- Body of a flush cabinet-door lock. It passes through a 98 x 29 mm cut-out and covers it from outside, within 120 x 42 mm.
- Datum: front face, cut-out's centre, x lengthwise.
- Handle, 24 mm wide, lies flush from x = -31 to 34.6. Underneath it is hollow up to 2 mm from the face, from x = -4.5 to 19.5 and 11 wide. Its cylinder at x = -16.6 sweeps 11.4 mm radius and reaches 25.7 mm deep.
- Button carrier, x = -45.5 to -26.5 and 22.6 wide, sits 18 deep, with a nose 14 wide to 21 deep from x = -29.9 inwards. It has 2.8 mm locating holes at x = -42.5, y = ±7, and an M3 screw from behind at x = -39, sealed by an O-ring in the carrier's underside.
- Shaft at x = 34.3: 23.4 mm head seated 18 deep, 14.92 mm journal, 1.5 mm O-ring in a 12.6 mm groove.
- Stop plate, 40 to 42 deep, with two opposite tabs 6.4 wide to radius 14.2, which swing from 45 degrees on one side of the x axis to 45 on the other. Stop it at 0 and 90 degrees under 5 N m. A wave washer, 20 mm outside and 0.9 high as fitted, lies between it and the housing, and a cam turns right behind it.
- M4 clamp screw at x = 8.7 pulls 1.25 kN.
- Seal to IP54 against a 1 mm soft gasket.
- 100,000 a year.

One part has to be pocket, seal face, bearing and stop, with many levels, so I die cast it in zinc and plate it satin chrome. It parts behind the flange.

The body is 97.2 x 28.6 mm, which leaves 0.4 mm at each end of the cut-out and 0.2 mm at each side. Walls of 2 mm leave a 24.6 mm pocket for the handle. The floor steps down only where the carrier, cylinder and shaft need depth.

The shaft runs in a 28 mm tower, cored out round a 19 mm hub to keep the walls even. Its bore is reamed to 15 mm, which squeezes the O-ring by 20%.

A lug on the tower's end fills one of the two quarters that the tabs don't sweep. With a lever of 12.4 mm, 5 N m is 400 N on about 3.2 mm2, or 125 MPa.

The M4 thread is blind, so it cannot leak. A 0.2 mm bead under the flange bites into the gasket by a fifth.

The part in CadQuery (millimetres):

```python
"""Housing."""

from math import atan2, degrees, radians, sqrt, tan
import cadquery as cq

DRAFT, FIT_DRAFT, CORE_DRAFT = 1, 0.6, 1.5
WALL, CORNER, ROOT = 2, 2.5, 0.4
FLANGE_L, FLANGE_W, FLANGE_R, BACK = 107.4, 36.8, 3.7, -3.5
BEVEL_W, BEVEL_H = 2.8, 1.9
POCKET_W, POCKET_END, POCKET_R = 24.6, -46.6, 2
BODY_W, BODY_END, BODY_BOTTOM = POCKET_W + 2 * WALL, POCKET_END - WALL, -16
SHAFT_X, PLUG_X = 34.3, -16.6
BUTTON_BOX = -20
LOCK_BOX, LOCK_BOX_X = -28.2, (-32.6, -2.4)
LOCK_FLOOR = -26.4
BULGE_X, BULGE_W = -35.8, 20
TOWER_D, TOWER_END = 28, -35
HUB_D, HUB_END, SEAT, BORE_D, CORED, RIB = 19, -39.1, -18, 15, -24, 1.4
BOSS_X, BOSS_D, BOSS_TOP, BOSS_END = 8.7, 8.6, -2.3, -22
BOSS_DRILLED = 13
BOSS_TAPPED = 11.5
M4_CORE = 3.1
PEG_X, PEG_Y, PEG_D, PEG_H = -42.5, 7, 2.5, 2.4  # two pegs locate the carrier
BEAD_INSET, BEAD_W, BEAD_H = 1.5, 1, 0.2
STOP_TOP = -40
STOP_T = 2
STOP_D = 23
TAB_W = 6.4
WAVE_WASHER = (15.3, 20, 0.3)
END_FLOAT = 0.3
CAM_TOP = STOP_TOP - STOP_T
CARRIER_BOTTOM = BUTTON_BOX + WALL
SPRING_X = -39
TAIL_REACH = 11.4


def span(x0, x1, width, r):
    """A rounded rectangle from x0 to x1."""
    outline = cq.Workplane().moveTo((x0 + x1) / 2, 0).rect(x1 - x0, width).val()
    return outline.fillet2D(r, outline.Vertices())


def round_far_edge(solid, z0, z1, edge):
    return solid.faces(">Z" if z1 > z0 else "<Z").edges().fillet(edge) if edge else solid


def draw(outline, z0, z1, edge=0, angle=DRAFT):
    """Extrudes an outline from z0 to z1 with draft, and rounds its far edge."""
    solid = (
        cq.Workplane(origin=(0, 0, z0))
        .add(outline.translate(cq.Vector(0, 0, z0)))
        .toPending()
        .extrude(z1 - z0, taper=angle)
    )
    return round_far_edge(solid, z0, z1, edge)


def rod(d, z0, z1, x=0, y=0, edge=0, angle=DRAFT):
    """A round boss or core with draft."""
    height = abs(z1 - z0)
    cone = cq.Solid.makeCone(
        d / 2,
        d / 2 - height * tan(radians(angle)),
        height,
        cq.Vector(x, y, z0),
        cq.Vector(0, 0, 1 if z1 > z0 else -1),
    )
    return round_far_edge(cq.Workplane(obj=cone), z0, z1, edge)


def blend(p, z):
    """Rounds the edges of what stands on, or is sunk into, the flat faces at height z."""
    faces = p.faces("|Z").filter(lambda face: abs(face.Center().z - z) < 0.01).vals()
    edges = [edge for face in faces for wire in face.innerWires() for edge in wire.Edges()]
    return p.newObject(edges).fillet(ROOT)


def tapped_hole(x, z, d, pitch, drilled, tapped):
    """A blind thread that enters from behind at z."""
    core = (d - pitch) / 2
    return (
        cq.Workplane("XZ", origin=(x, 0, z))
        .polyline([(0, 0), (d / 2, 0), (d / 2, tapped), (core, tapped), (core, drilled), (0, drilled + 0.6 * core)])
        .close()
        .revolve(360, (0, 0, 0), (0, 1, 0))
    )


def trough(x0, width, r):
    """The outline of the body: square at the button, round about the shaft."""
    h = width / 2
    return (
        cq.Workplane()
        .moveTo(SHAFT_X, -h)
        .threePointArc((SHAFT_X + h, 0), (SHAFT_X, h))
        .lineTo(x0 + r, h)
        .tangentArcPoint((-r, -r))
        .lineTo(x0, r - h)
        .tangentArcPoint((r, -r))
        .close()
        .val()
    )


def shaft_pocket():
    """The round pocket about the shaft, and the straight one that joins it to the boxes."""
    x0, floor = LOCK_BOX_X[0], BODY_BOTTOM + WALL
    top = POCKET_W / 2
    bottom = top + floor * tan(radians(DRAFT))
    straight = (
        cq.Workplane("YZ", origin=(x0, 0, 0))
        .polyline([(-top, 0), (top, 0), (bottom, floor), (-bottom, floor)])
        .close()
        .extrude(SHAFT_X - x0)
    )
    return rod(POCKET_W, 0, SEAT, SHAFT_X, edge=0.3).union(straight)


def lug_sector(inset, inner, outer, z0, z1):
    """The part of a ring about the shaft that the stop plate's tabs don't sweep."""
    apex = (TAB_W / 2 + inset) * sqrt(2)
    wedge = (
        cq.Workplane(origin=(SHAFT_X, 0, z0))
        .polyline([(0, apex), (30, apex + 30), (-30, apex + 30)])
        .close()
        .extrude(z1 - z0, taper=FIT_DRAFT)
    )
    return (
        rod(2 * outer, z0, z1, SHAFT_X, angle=FIT_DRAFT)
        .cut(rod(2 * inner, z0, z1, SHAFT_X, angle=-FIT_DRAFT))
        .intersect(wedge)
    )


def sector_corner(inset, r):
    """Where the right side of the lug's sector meets a circle about the shaft."""
    apex = (TAB_W / 2 + inset) * sqrt(2)
    x = (sqrt(2 * r**2 - apex**2) - apex) / 2
    return x, x + apex


def tower_core():
    """The outline of the core between the lug and the rib, on the right of the hub."""
    inner, outer = HUB_D / 2, TOWER_D / 2 - WALL + 0.2
    start = sector_corner(-0.1, inner)
    outline = (
        cq.Workplane(origin=(SHAFT_X, 0, 0))
        .moveTo(*start)
        .lineTo(*sector_corner(-0.1, outer))
        .threePointArc((outer, 0), (RIB / 2, -sqrt(outer**2 - RIB**2 / 4)))
        .lineTo(RIB / 2, -sqrt(inner**2 - RIB**2 / 4))
        .threePointArc((inner, 0), start)
        .close()
        .val()
    )
    return outline.fillet2D(1, outline.Vertices())


def lug_core():
    """The outline of the core within the lug."""
    inner, outer = HUB_D / 2, STOP_D / 2 + 0.25
    xi, yi = sector_corner(WALL, inner)
    xo, yo = sector_corner(WALL, outer)
    outline = (
        cq.Workplane(origin=(SHAFT_X, 0, 0))
        .moveTo(xi, yi)
        .lineTo(xo, yo)
        .threePointArc((0, outer), (-xo, yo))
        .lineTo(-xi, yi)
        .threePointArc((0, inner), (xi, yi))
        .close()
        .val()
    )
    return outline.fillet2D(1, outline.Vertices())


def housing_casting():
    flange = span(-FLANGE_L / 2, FLANGE_L / 2, FLANGE_W, FLANGE_R)
    p = draw(flange, BACK, -BEVEL_H, angle=0)
    p = p.union(draw(flange, -BEVEL_H, 0, angle=degrees(atan2(BEVEL_W, BEVEL_H))))

    # Body, boxes behind button and cylinder, and shaft tower
    p = p.union(draw(trough(BODY_END, BODY_W, CORNER), BACK, BODY_BOTTOM))
    for x0, x1, width, bottom in (
        (BODY_END, PLUG_X, BODY_W, BUTTON_BOX),
        (*LOCK_BOX_X, BODY_W, LOCK_BOX),
        (BULGE_X, PLUG_X, BULGE_W, LOCK_BOX),
    ):
        p = p.union(draw(span(x0, x1, width, CORNER), BACK, bottom, edge=1))
    p = p.union(rod(BOSS_D, BODY_BOTTOM, BOSS_END, BOSS_X, edge=0.5))
    p = blend(p, BODY_BOTTOM)
    p = blend(p, BACK)
    p = p.union(rod(TOWER_D, BODY_BOTTOM, TOWER_END, SHAFT_X, angle=0.7))
    outer, inner = [
        span(inset - FLANGE_L / 2, FLANGE_L / 2 - inset, FLANGE_W - 2 * inset, FLANGE_R - inset)
        for inset in (BEAD_INSET, BEAD_INSET + BEAD_W)
    ]
    bead = draw(outer, BACK, BACK - BEAD_H, angle=30).cut(draw(inner, BACK, BACK - BEAD_H, angle=-30))
    p = p.union(bead)

    # Pocket
    p = p.cut(shaft_pocket())
    for x0, x1, width, floor in (
        (POCKET_END, PLUG_X, POCKET_W, CARRIER_BOTTOM),
        (LOCK_BOX_X[0] + WALL, PLUG_X + TAIL_REACH + 1.2, POCKET_W, LOCK_FLOOR),
        (BULGE_X + WALL, PLUG_X, BULGE_W - 2 * WALL, LOCK_FLOOR),
    ):
        p = p.cut(draw(span(x0, x1, width, POCKET_R), 0, floor, edge=0.5))
    p = blend(p, 0)

    # The tower is cored out round a ribbed hub; two ribs run on to carry the stop lug
    p = p.union(rod(HUB_D - 0.1, TOWER_END, HUB_END, SHAFT_X))
    for end, inner_d in (
        (HUB_END, BORE_D),
        (STOP_TOP + END_FLOAT, WAVE_WASHER[1] + 0.8),
        (CAM_TOP + 0.3, STOP_D + 0.6),
    ):
        p = p.union(lug_sector(-0.05, inner_d / 2, TOWER_D / 2 - 0.25, TOWER_END, end))
    core = draw(tower_core(), TOWER_END, CORED, edge=0.5, angle=CORE_DRAFT)
    p = p.cut(core).cut(core.mirror("YZ", (SHAFT_X, 0, 0)))
    p = p.cut(draw(lug_core(), STOP_TOP + END_FLOAT, CORED - 6, edge=0.5, angle=CORE_DRAFT))
    p = p.cut(rod(BORE_D - 0.6, SEAT, HUB_END, SHAFT_X))
    lead_in = cq.Solid.makeCone(BORE_D / 2 - 0.4, BORE_D / 2 + 0.5, 2, cq.Vector(SHAFT_X, 0, SEAT - 2))
    p = p.cut(cq.Workplane(obj=lead_in))

    # The clamp screw's boss, which also ends the handle's overtravel, and the carrier's screw hole and pegs
    p = p.union(rod(BOSS_D, BODY_BOTTOM + WALL, BOSS_TOP, BOSS_X, edge=1))
    p = blend(p, BODY_BOTTOM + WALL)
    p = p.cut(rod(M4_CORE, BOSS_END, BOSS_END + 3 * M4_CORE, BOSS_X, angle=CORE_DRAFT))
    p = p.cut(rod(3.2, BUTTON_BOX, CARRIER_BOTTOM, SPRING_X))
    for y in (-PEG_Y, PEG_Y):
        p = p.union(rod(PEG_D, CARRIER_BOTTOM, CARRIER_BOTTOM + PEG_H, PEG_X, y, edge=0.6, angle=3))
    return p


bore = cq.Workplane(origin=(SHAFT_X, 0, SEAT)).circle(BORE_D / 2).extrude(HUB_END - SEAT)

result = (
    housing_casting()
    .cut(bore)
    .cut(tapped_hole(BOSS_X, BOSS_END, 4, 0.7, BOSS_DRILLED, BOSS_TAPPED))
)
```
